The upper shell of a mower's floating hood, 20,000 a year, sheds rain and sun and takes bumps. With x forward of the rear axle and z above ground, its edge meets a skirt from (x 287, z 123) at the nose, past y ±155, z 190 beside the axle, to (x -115, z 138) at the tail, with 2.9 mm screws from below at (273, ±32), (228, ±117), (150, ±143) and (-72, ±138). It rests on four rubber sockets, 14 across and 10 high, centred about z 163 at (168, ±76) and (-52, ±93); a fixed console, up to 71 to each side at the axle and reaching back to x -93, stands in its opening, in which a 3.4 mm trim insert lies flush, ahead of the console and on both sides of it back to x 10. It moves 5 mm lengthwise and 3 sideways, after 2 mm against rubber buffers 26 across at (220, ±70), z 124 to 136, with up to 120 N each, and carries an 8 x 6 magnet at (240, 0), z 125.5.

A large curved shell that is always in the sun is moulded in ASA, here with a wall of 3.5 mm. All fastenings are under it, so the outside shows none.

The opening ends about 7 mm behind the console, more than the 5 mm that the hood moves lengthwise. Along its front part a ledge 5 mm wide and 3.4 deep takes the insert flush.

Under the shell stand four bosses, 18 mm across at their ends, bored for the rubber sockets. Two rings of about 30 mm bore hang round the 26 mm buffers, which gives the 2 mm of free movement, and overlap them by 9.5 mm in height. A ring meets its buffer whichever way the hood is pushed.

A stalk at the nose holds the magnet at its set height. Eight bosses of 6.5 mm with 2.3 mm holes take the skirt's screws. A shallow step runs round the shoulder.

The part in build123d (millimetres):

```python
"""Cover."""

import functools
import math
from bisect import bisect
from itertools import accumulate
from build123d import *

SHELL = 3.5  # wall
DRAFT = 1
COVER_ROWS = [
    ((232, 0, 150), (287, 0, 123), 2, 1),
    ((228, 15, 151), (283, 45, 123), 3, 1),
    ((218, 27, 155), (268, 89, 124), 5, 2),
    ((200, 38, 161), (240, 128, 127), 8, 3),
    ((172, 48, 169), (196, 149, 131), 13, 4),
    ((136, 56, 179), (150, 156, 135), 18, 4),
    ((108, 62, 185), (120, 159, 141), 19, 4),
    ((80, 67, 189), (90, 159, 160), 16, 4),
    ((42, 72, 191), (50, 156, 183), 10, 4),
    ((0, 75, 188), (0, 155, 190), 7, 4),
    ((-42, 78, 183), (-50, 155, 180), 6, 4),
    ((-74, 80, 174), (-86, 151, 157), 7, 3),
    ((-93, 72, 163), (-101, 128, 142), 8, 2),
    ((-98, 45, 160), (-111, 75, 139), 4, 0),
    ((-100, 0, 159), (-115, 0, 138), 3, 0),
]
SHOULDER = (0.3, 0.46)  # where the step begins and ends, as shares of the way from opening to skirt
SPINE = [(-110, 153), (-100, 159), (-74, 174), (-42, 183), (0, 188), (42, 191), (80, 189), (136, 179), (172, 169), (232, 150), (250, 143)]
INSERT_SEAT, INSERT_LEDGE = 3.4, 5  # depth and width of the ledge under the insert
INSERT_TAIL = 10
HOOD_SCREWS = [(273, 32), (228, 117), (150, 143), (-72, 138)]  # cover to skirt, on each side
POSTS = [(168, 76), (-52, 93)]  # the hood's sprung posts, on each side
BALL_Z = 162
SOCKET_D, SOCKET_LOW, SOCKET_HIGH = 14, 4, 6
BUMP_X, BUMP_Z, BUMP_D = 240, 125.5, 11  # the magnet that tells of a collision
SMALL = (2.9, 2.3, 3.3, 6.5)
MAGNET_D = 8
MAGNET_HIGH = 6
BUFFERS, BUFFER = [(220, 70)], (12, 26, 12)  # on each side; bore, outside and height of a buffer
BUFFER_GAP = 2
BUFFER_RING, BUFFER_RING_Z = 2, 126.5  # wall and lower edge of the ring round each buffer
X, Y, Z = Vector(1, 0, 0), Vector(0, 1, 0), Vector(0, 0, 1)
CUT = Mode.SUBTRACT


def slope(degrees):
    return math.tan(math.radians(degrees))


def ease(share):
    share = min(max(share, 0), 1)
    return share * share * (3 - 2 * share)


def fair(marks, values, ends=None, tight=False):
    """A cubic curve through values at marks, as a function. ends: its two end slopes; tight: it never overshoots."""
    steps = [b - a for a, b in zip(marks, marks[1:])]
    rates = [(b - a) / h for a, b, h in zip(values, values[1:], steps)]
    first, last = ends or (rates[0], rates[-1])
    slopes = [first, *(2 * p * q / (p + q) if p * q > 0 else 0 for p, q in zip(rates, rates[1:])), last]
    for _ in range(0 if tight else 30):
        for k in range(1, len(steps)):
            g, h = steps[k - 1], steps[k]
            slopes[k] = (3 * (h * rates[k - 1] + g * rates[k]) - h * slopes[k - 1] - g * slopes[k + 1]) / (2 * (g + h))

    def value(mark):
        k = min(max(bisect(marks, mark) - 1, 0), len(steps) - 1)
        h, t = steps[k], (mark - marks[k]) / steps[k]
        return (1 + 2 * t) * (1 - t) ** 2 * values[k] + t * (1 - t) ** 2 * h * slopes[k] + t * t * (3 - 2 * t) * values[k + 1] + t * t * (t - 1) * h * slopes[k + 1]

    return value


def round_line(marks, points, tight=False):
    """A line from the middle of the nose round the left side to the middle of the tail, as a function."""
    x, y, z = (fair(marks, [p[i] for p in points], None if i == 1 else (0, 0), tight) for i in range(3))
    return lambda mark: Vector(x(mark), y(mark), z(mark))


def spaced(*lines):
    """Marks that run with the mean length of these lines."""
    return [0, *accumulate(sum(math.dist(line[k], line[k + 1]) for line in lines) / len(lines) for k in range(len(lines[0]) - 1))]


def finer(marks, parts):
    return [a + (b - a) * k / parts for a, b in zip(marks, marks[1:]) for k in range(parts)] + [marks[-1]]


def half_ring(points, marks):
    points = [Vector(p.X, p.Y * (0 < k < len(points) - 1), p.Z) for k, p in enumerate(points)]
    ways = [Y * (points[1].Y / marks[1]), Y * (-points[-2].Y / (marks[-1] - marks[-2]))]
    return Edge.make_spline(points, ways, parameters=marks, scale=False)


def ring_solid(bands, marks, caps=()):
    """A symmetric solid whose skin is lofted band by band through half rings; caps are flat rings that close it."""
    faces = []
    for band in bands:
        faces += Shell.make_loft([Wire([half_ring(line, marks)]) for line in band], ruled=len(band) == 2).faces()
    faces += [face.mirror(Plane.XZ) for face in faces]
    for edge in (half_ring(line, marks) for line in caps):
        faces.append(Face(Wire([edge, edge.mirror(Plane.XZ)])))
    return Solid(Shell(faces)).fix()


def chain(*lines):
    """Straight bands from each of these rings to the next."""
    return [list(pair) for pair in zip(lines, lines[1:])]


def cone(x, y, z0, z1, d, draft=DRAFT):
    """A round boss or pin that is d across at z1 and grows toward z0."""
    wide = d + 2 * abs(z1 - z0) * slope(draft)
    place = Plane((x, y, z0), x_dir=X, z_dir=Z * (z1 - z0))
    return Solid.make_cone(wide / 2, d / 2, abs(z1 - z0), place) if draft else Solid.make_cylinder(d / 2, abs(z1 - z0), place)


def block(x0, x1, y0, y1, z0, z1):
    return Solid.make_box(x1 - x0, y1 - y0, z1 - z0, Plane((x0, y0, z0)))


def below(solid, point, normal):
    return solid.split(Plane(point, z_dir=normal), Keep.BOTTOM)


def and_mirror(solids):
    return [*solids, *(solid.mirror(Plane.XZ) for solid in solids)]


spine = fair(*zip(*SPINE))
COVER_MARKS = spaced(*([row[k] for row in COVER_ROWS] for k in (0, 1)))
opening_plan, cover_edge = (round_line(COVER_MARKS, [row[k] for row in COVER_ROWS]) for k in (0, 1))
crown, step = (fair(COVER_MARKS, [row[k] for row in COVER_ROWS], (0, 0)) for k in (2, 3))


def opening_edge(mark, inset=0):
    way = (opening_plan(mark + 0.5) - opening_plan(mark - 0.5)) if 0 < mark < COVER_MARKS[-1] else Y * (1 if mark <= 0 else -1)
    p = opening_plan(mark) + Z.cross(way).normalized() * inset
    return Vector(p.X, p.Y, spine(p.X))


def cover_point(mark, share):
    a, b = opening_edge(mark), cover_edge(mark)
    up = (b - a).cross(Z.cross(b - a)).normalized()
    swell = crown(mark) * 4 * share * (1 - share) + step(mark) * (share - ease((share - SHOULDER[0]) / (SHOULDER[1] - SHOULDER[0])))
    return a + (b - a) * share + up * swell


def cover_normal(mark, share):
    along = cover_point(mark + 2, share) - cover_point(mark - 2, share) if 2 <= mark <= COVER_MARKS[-1] - 2 else Y * (1 if mark < 2 else -1)
    return (cover_point(mark, share + 0.1) - cover_point(mark, share - 0.1)).cross(along).normalized()


def cover_skin(mark, share, depth=0):
    return cover_point(mark, share) - cover_normal(mark, share) * depth


def find(surface, x, y):
    """The mark and share at which surface(mark, share) lies over (x, y)."""
    mark = min(finer(COVER_MARKS, 3), key=lambda m: math.dist(tuple(surface(m, 0.6))[:2], (x, y)))
    share = 0.6
    for _ in range(8):
        p = surface(mark, share)
        u, v = surface(mark + 1, share) - p, (surface(mark, share + 0.01) - p) * 100
        miss, area = Vector(x, y) - p, u.cross(v).Z
        mark, share = mark + miss.cross(v).Z / area, share + u.cross(miss).Z / area
    return mark, share


def beneath(solid, surface, x, y, pitch=5):
    """What of a boss at (x, y) lies under this surface; a wide boss takes a greater pitch."""
    mark, share = find(surface, x, y)
    rate = 0.01 / (surface(mark, share + 0.01) - surface(mark, share)).length
    patch = Face.make_surface_from_array_of_points([[surface(mark + (pitch + 3) * i, share + pitch * j * rate) for i in range(-3, 4)] for j in range(-3, 4)], tol=0.05)
    return (solid & Solid.extrude(patch, Z * -80)).solid()


def in_cover(depth):
    return lambda mark, share: cover_skin(mark, share, depth)


def cover_height(x, y):
    return cover_point(*find(cover_point, x, y)).Z


def cup_floor(x, y):
    """Height at which a boss of the cover stands in its cup in the skirt."""
    return math.floor(cover_height(x, y)) - 13


@functools.cache
def cover_rings():
    """Marks, then the bands of the upper and of the lower face, each from the opening outward."""
    marks = finer(COVER_MARKS, 4)
    start, end = SHOULDER
    shares = [[0, start / 2, start], finer([start, end], 3), finer([end, 1], 3)]
    upper = [[[cover_point(m, s) for m in marks] for s in band] for band in shares]
    lower = [[[cover_skin(m, s, SHELL) for m in marks] for s in band] for band in shares]
    seated = [ease((opening_edge(m).X - INSERT_TAIL) / 15 + 1) for m in marks]
    lips = [(0.3, 1.2, INSERT_SEAT), (None, 1.4, INSERT_SEAT), (None, SHELL, INSERT_SEAT + 2)]
    root, tip, heel = ([opening_edge(m, inset or 0.8 + (INSERT_LEDGE - 0.8) * k) - Z * (shallow + (deep - shallow) * k) for m, k in zip(marks, seated)] for inset, shallow, deep in lips)
    heel = [p + (q - p) * (0.2 / (q - p).length) for p, q in zip(heel, upper[0][2])]
    lower[0][:2] = [[cover_skin(m, s, SHELL) for m in marks] for s in (start / 2, start * 0.75)]
    back = [Vector(p.X, p.Y, p.Z - SHELL - (INSERT_SEAT + 2 - SHELL) * k) + (q - p).normalized() * 1.5 for p, q, k in zip(upper[0][0], upper[0][1], seated)]
    return marks, chain(tip, root, upper[0][0]) + upper, chain(tip, heel, back, lower[0][0]) + lower + chain(lower[2][-1], upper[2][-1])


def gate_land(play=0):
    """A land for the gate under the cover's nose; it hides in a notch of the skirt."""
    x, _, z = COVER_ROWS[0][1]
    return block(x - 2, x + play, -5 - play, 5 + play, z - 2 - play, z - 0.1 + 3 * play)


@functools.cache
def cover_features():
    """Bosses under the cover, and their holes."""
    bosses, holes = [], []
    for x, y in HOOD_SCREWS:
        bosses.append(beneath(cone(x, y, cover_height(x, y) + 10, cup_floor(x, y), SMALL[3]), in_cover(SHELL / 2), x, y))
        holes.append(cone(x, y, cup_floor(x, y) - 1, cup_floor(x, y) + 9, SMALL[1], 0))
    for x, y in POSTS:
        top = cover_height(x, y) + 10
        bosses.append(beneath(cone(x, y, top, BALL_Z - SOCKET_LOW, SOCKET_D + 4), in_cover(SHELL / 2), x, y))
        seat = cone(x, y, BALL_Z - SOCKET_LOW - 1, BALL_Z + SOCKET_HIGH, SOCKET_D - 0.2, 0.6)
        holes.append(seat.fuse(beneath(cone(x, y, BALL_Z, top, SOCKET_D - 3), in_cover(SHELL + 0.3), x, y)))
    for x, y in BUFFERS:
        top, bore = cover_height(x, y) + 15, BUFFER[1] + 2 * BUFFER_GAP
        ring = cone(x, y, top, BUFFER_RING_Z, bore + 2 * BUFFER_RING - 0.3, 0.55).cut(cone(x, y, BUFFER_RING_Z - 1, top + 1, bore - 0.6, 0.55))
        bosses.append(beneath(ring, in_cover(SHELL / 2), x, y, 8))
    mark, share = find(in_cover(SHELL / 2), BUMP_X, 0.01)
    p, normal = cover_skin(mark, share, SHELL / 2), cover_normal(0, share)
    stalk = below(cone(BUMP_X, 0, p.Z + 10, BUMP_Z, BUMP_D, 0.6), p, normal)
    pocket = cone(BUMP_X, 0, BUMP_Z - 1, BUMP_Z + MAGNET_HIGH, MAGNET_D + 0.1, 0.55).fuse(cone(BUMP_X, 0, BUMP_Z, p.Z - 4, MAGNET_D - 2))
    return [*and_mirror(bosses), stalk, gate_land()], [*and_mirror(holes), pocket]


marks, upper, lower = cover_rings()
bosses, holes = cover_features()
with BuildPart() as cover:
    add(ring_solid(upper + lower, marks))
    add(bosses)
    add(holes, mode=CUT)

result = cover.part
```
